The control box on our ride-on chair has a dark 2 mm acrylic pane as its rear face. We need a frame that presses the pane evenly onto the box's rim and finishes the edge.

Measured from the pane's centre: the pane is 96 wide and 112 high with 4 mm corner radii. Four M3 cap screws, heads 5.5 mm across, pass through at (±42.5, ±50.5) into the box's back plate. A 5 mm status lamp stands through a hole in the pane at (36, 33), 5.6 mm proud of the pane's rear face, and must be seen from behind. Leave most of the pane in sight.

The only load is the screws' clamping. Ten a year, indoor use.

Acrylic cracks under point loads, so the frame has to spread four screws along the rim. 3 mm aluminium sheet, 5052-H32, is stiff enough for that and is simply laser-cut; at ten a year nothing else is needed.

The outline follows the pane, 96 × 112 mm with 4 mm corners. The border is 11 mm at top, bottom and left, which keeps the screw heads fully on metal: a head reaches inward to 47.75 mm from the centre and the opening starts at 45.

On the lamp's side the border narrows to 6 mm, because the lamp sits only 12 mm from the edge. The lamp gets its own upright window, 12 × 90 mm, parted by a 5 mm bar from the main one of 62 × 90. The bar only parts the two: the box is open behind it, so the pane is clamped along the rim alone. Screw holes are 3.4 mm.

CAD program (CadQuery, mm):

```python
"""Box bezel."""

import cadquery as cq

BOX_W = 96
BOX_H = 112
BOX_POST = 5.5
BEZEL_T = 3
BEZEL_W = 11
LAMP_AT = (36, 33)


def box_plate(x0, x1, y0, y1, radius):
    return (
        cq.Workplane("XY")
        .box(x1 - x0, y1 - y0, BEZEL_T, centered=False)
        .edges("|Z")
        .fillet(radius)
        .translate((x0, y0, 0))
    )


plate = box_plate(-BOX_W / 2, BOX_W / 2, -BOX_H / 2, BOX_H / 2, 4)
window = box_plate(BEZEL_W - BOX_W / 2, LAMP_AT[0] - 11, BEZEL_W - BOX_H / 2, BOX_H / 2 - BEZEL_W, 2)
lamp_slot = box_plate(LAMP_AT[0] - 6, LAMP_AT[0] + 6, BEZEL_W - BOX_H / 2, BOX_H / 2 - BEZEL_W, 2)

result = (
    plate.cut(window)
    .cut(lamp_slot)
    .copyWorkplane(cq.Workplane("XY", origin=(0, 0, BEZEL_T)))
    .rarray(BOX_W - 2 * BOX_POST, BOX_H - 2 * BOX_POST, 2, 2)
    .hole(3.4)
)
```
